The gear on the rear end of a hollow spindle turns work of up to 500 kg at 1 rpm, with 900 N m steady and 1,800 N m at peak. Distances count from the spindle's end face. The spindle offers a 184.95 mm pilot, twelve M8 threads on a 168 mm circle and an 8 mm dowel on the same circle; its bore is 150 mm and must stay open. The driving pinion has 18 teeth of module 4, is 54 mm wide, and stands 216 mm from the axis. Nuts end 10 mm ahead of the face and a bracket starts 47 mm behind it. A roof lies 195 mm from the axis. A current ring, 308 mm across, bolts on 20 mm behind the face with seven M6 screws on 208 mm. Fixed brush holders reach out to a radius of 153 mm and come within 33 mm of the face. Forty gears a year.

Centres of 216 mm with an 18-tooth pinion give 90 teeth. The tips measure 368 mm, which leaves 11 mm under the roof. A 50 mm face fits between nuts and bracket.

At peak the teeth carry 1,800 / 0.18 = 10 kN, or about 10,000 / (50 x 4 x 0.44) = 114 MPa in bending. At 900 N m the flanks see about 610 MPa. Heat-treated 42CrMo4 bears that, so the blank is turned from a treated ring and hobbed with no hardening afterwards.

A recess 6 mm deep centres the gear on the spindle, and hobbing from the same recess keeps the teeth true to it. Twelve M8 screws drive by friction: 12 x 17 kN x 0.15 x 84 mm = 2.6 kN m. The dowel only sets the angle.

The web is 26 mm thick, which puts the current ring 20 mm behind the spindle's end. The dish behind it is 320 mm wide and clears the brush holders by 7 mm.

The part in FreeCAD (millimetres):

```python
"""Ring gear; z = 0 is its front face, 6 mm ahead of the spindle's end face, and z runs to the rear."""

import FreeCAD as App
import Part
from FreeCAD import Vector
from math import acos, cos, degrees, pi, radians, sin, tan

PITCH = {4: 0.7, 6: 1, 8: 1.25, 10: 1.5, 12: 1.75, 16: 2, 20: 2.5}  # ISO 261, coarse
CORE = {4: 3.3, 6: 5, 8: 6.8, 10: 8.5, 12: 10.2, 16: 14, 20: 17.5}  # tap drills
CLEAR = {4: 4.5, 6: 6.6, 8: 9, 10: 11, 12: 13.5, 16: 17.5}  # ISO 273, medium
PRESSURE_ANGLE = 20
LEAD_IN = 1
DOWEL_PLAY = 0.3
SPINDLE_BORE = 150
MODULE = 4
GEAR_TEETH = 90
BACKLASH = 0.1
GEAR_W = 50
GEAR_WEB = 26
GEAR_DISH_D = 320
GEAR_PILOT_D = 185
GEAR_PILOT_L = 6
GEAR_BOLT_CIRCLE = 168
GEAR_DOWEL_D = 8
RETURN_SCREW_CIRCLE = 208
RETURN_THREAD = 13

ORIGIN, AXIS_Z = Vector(0, 0, 0), Vector(0, 0, 1)


def polar(r, angle):
    return r * cos(radians(angle)), r * sin(radians(angle))


def circle_of(d, count, first=0):
    return [polar(d / 2, first + 360 / count * k) for k in range(count)]


GEAR_BOLTS, GEAR_DOWEL = circle_of(GEAR_BOLT_CIRCLE, 12, 15), polar(GEAR_BOLT_CIRCLE / 2, 0)
RETURN_SCREWS, INDEX_SCREW = circle_of(RETURN_SCREW_CIRCLE, 6), polar(RETURN_SCREW_CIRCLE / 2, 30)


def on(z, points):
    return [Vector(x, y, z) for x, y in points]


def turned(*corners):
    """Round piece from the corners of its half section: (diameter, z), or (diameter, z, chamfer)."""
    spots, outline = [Vector(c[0] / 2, 0, c[1]) for c in corners], []
    for k, (corner, spot) in enumerate(zip(corners, spots)):
        beside = (spots[k - 1], spots[(k + 1) % len(spots)])
        outline += [spot + (other - spot).normalize() * corner[2] for other in beside] if len(corner) > 2 else [spot]
    section = Part.Face(Part.makePolygon(outline + outline[:1]))
    return section.revolve(ORIGIN, AXIS_Z, 360)


def bore(d, depth, places):
    return [Part.makeCylinder(d / 2, depth, place, Vector(0, 0, -1)) for place in places]


def core_depth(size, depth):
    """How deep the tap drill goes for a blind thread."""
    return depth + 3 * PITCH[size]


def point(d):
    """Height of a 118 degree drill point."""
    return d / 2 / tan(radians(59))


def tapped(size, depth, places):
    core, end = CORE[size], core_depth(size, depth)
    hole = turned((0, 0), (size, 0), (size, -depth), (core, -depth), (core, -end), (0, -end - point(core)))
    return [hole.translated(place) for place in places]


def involute(angle):
    return tan(angle) - angle


def spur_gaps(module, teeth, backlash, width):
    """The tooth spaces of an involute spur gear; a tooth stands on +x."""
    pitch_r = module * teeth / 2
    base, root, past = pitch_r * cos(radians(PRESSURE_ANGLE)), pitch_r - 1.25 * module, pitch_r + 1.2 * module

    def flank(r, side):
        half = (pi * module / 2 + backlash) / (2 * pitch_r) - involute(radians(PRESSURE_ANGLE)) + involute(acos(base / r))
        return Vector(*polar(r, side * degrees(half)), 0)

    def flank_edge(side):
        curve = Part.BSplineCurve()
        curve.interpolate([flank(root + (past - root) * (k / 6) ** 1.5, side) for k in range(7)])
        return curve.toShape()

    edges = [
        Part.Arc(flank(root, -1), Vector(root, 0, 0), flank(root, 1)).toShape(),
        flank_edge(1),
        Part.LineSegment(flank(past, 1), flank(past, -1)).toShape(),
        flank_edge(-1),
    ]
    gap = Part.Face(Part.Wire(edges)).extrude(Vector(0, 0, width))
    return [gap.rotated(ORIGIN, AXIS_Z, 360 / teeth * (k + 0.5)) for k in range(teeth)]


def tip_d(module, teeth):
    return module * (teeth + 2)


tip = tip_d(MODULE, GEAR_TEETH)
gear = turned((GEAR_PILOT_D, 0, 0.5), (tip, 0, LEAD_IN), (tip, GEAR_W, LEAD_IN), (GEAR_DISH_D, GEAR_W, LEAD_IN), (GEAR_DISH_D, GEAR_WEB),
              (SPINDLE_BORE, GEAR_WEB, LEAD_IN), (SPINDLE_BORE, GEAR_PILOT_L), (GEAR_PILOT_D, GEAR_PILOT_L))
gear = gear.rotated(ORIGIN, AXIS_Z, 180 / GEAR_TEETH)  # the seam falls in a tooth space, so no tooth tip is split
gear = gear.cut(spur_gaps(MODULE, GEAR_TEETH, BACKLASH, GEAR_W))
gear = gear.cut(
    bore(CLEAR[8], GEAR_WEB, on(GEAR_WEB, GEAR_BOLTS))
    + bore(GEAR_DOWEL_D + DOWEL_PLAY, GEAR_WEB, on(GEAR_WEB, [GEAR_DOWEL]))
    + tapped(6, RETURN_THREAD, on(GEAR_WEB, [*RETURN_SCREWS, INDEX_SCREW]))
)

result = gear
Part.show(result)
```
